A small robot vehicle has two sprung wheels. One washer design closes two kinds of shaft end on each, both with an M6 thread on the axis, 13 mm deep.

1. On the wheel axle it clamps a ball bearing's inner ring, 20 mm bore and 23.8 mm outside. The ring's face stands 0.4 mm beyond the axle's end. Nothing may touch the outer ring.
2. A sealing cap there leaves a space 25 mm across and 5.7 mm deep from the ring's face, for everything including the screw.
3. On the 14 mm pivot shaft it bears on the shaft's end and keeps in a bush flange of 22 mm diameter, 0.1 mm away.
4. The screw is tightened to 5 N m, about 4 kN.
5. Indoor use; 1,200 a year.

The bearing and the bush flange set the diameter between them. It must stay under 23.8 mm to clear the outer ring, and over 22 mm to cover the flange, so 23.5 mm serves both places.

On the bearing it rests on a band from 20 to 23.5 mm, 120 mm². At 4 kN that is 33 MPa, easy for steel. Because the axle ends 0.4 mm short, the force goes into the ring.

The cap leaves 5.7 mm. A 5 mm washer with a countersunk M6 head flush in its face stays inside that, and keeps about 1.6 mm of straight 6.6 mm hole under the cone.

It is turned from free-cutting bar, drilled, sunk and parted off, then faced on the clamping side so that it sits square on the ring. Zinc plating is enough indoors.

CAD program (build123d, mm):

```python
"""End washer."""

import math
from build123d import *

WASHER_D = 23.5
WASHER_T = 5
CLEARANCE = {3: 3.4, 4: 4.5, 5: 5.5, 6: 6.6}
SUNK_HEAD = 2.24


def outline(*corners):
    """A sketch through corners (x, y), or (x, y, radius) where they are rounded."""
    points = [tuple(c[:2]) for c in corners]
    turning = sum(a[0] * b[1] - a[1] * b[0] for a, b in zip(points, points[1:] + points[:1]))
    with BuildSketch() as s:
        Polygon(*(points if turning > 0 else points[::-1]), align=None)
        for x, y, radius in (c for c in corners if len(c) == 3):
            fillet(s.vertices().sort_by_distance((x, y, 0))[0], radius)
    return s.sketch


def circles(spots, d):
    with BuildSketch() as s:
        with Locations(*spots):
            Circle(d / 2)
    return s.sketch


def level(z):
    return Plane.XY.offset(z)


def pad(plane, sketch, height, mode=Mode.ADD):
    extrude(plane * sketch, amount=height, dir=plane.z_dir, mode=mode)


def cut(plane, sketch, depth):
    pad(plane, sketch, depth, Mode.SUBTRACT)


def drill(plane, spots, d, depth):
    cut(plane, circles(spots, d), depth)


def countersink(plane, spots, d, depth):
    """Holes for ISO 10642 screws whose heads lie flush with plane."""
    drill(plane, spots, CLEARANCE[d], depth)
    head = SUNK_HEAD * d / 2
    for x, y in spots:
        mouth = Plane(plane.from_local_coords((x, y)), z_dir=plane.z_dir * math.copysign(1, depth))
        add(Solid.make_cone(head, 1, head - 1, mouth), mode=Mode.SUBTRACT)


def turn(profile, mode=Mode.ADD):
    """Revolves corners (diameter, z) about z."""
    revolve(Plane.XZ * outline(*((d / 2, *rest) for d, *rest in profile)), Axis.Z, mode=mode)


def ring(bore, d, low, top, mode=Mode.ADD):
    turn([(bore, low), (d, low), (d, top), (bore, top)], mode)


with BuildPart() as p:
    ring(CLEARANCE[6], WASHER_D, 0, WASHER_T)
    countersink(level(WASHER_T), [(0, 0)], 6, -WASHER_T)

result = p.part
```
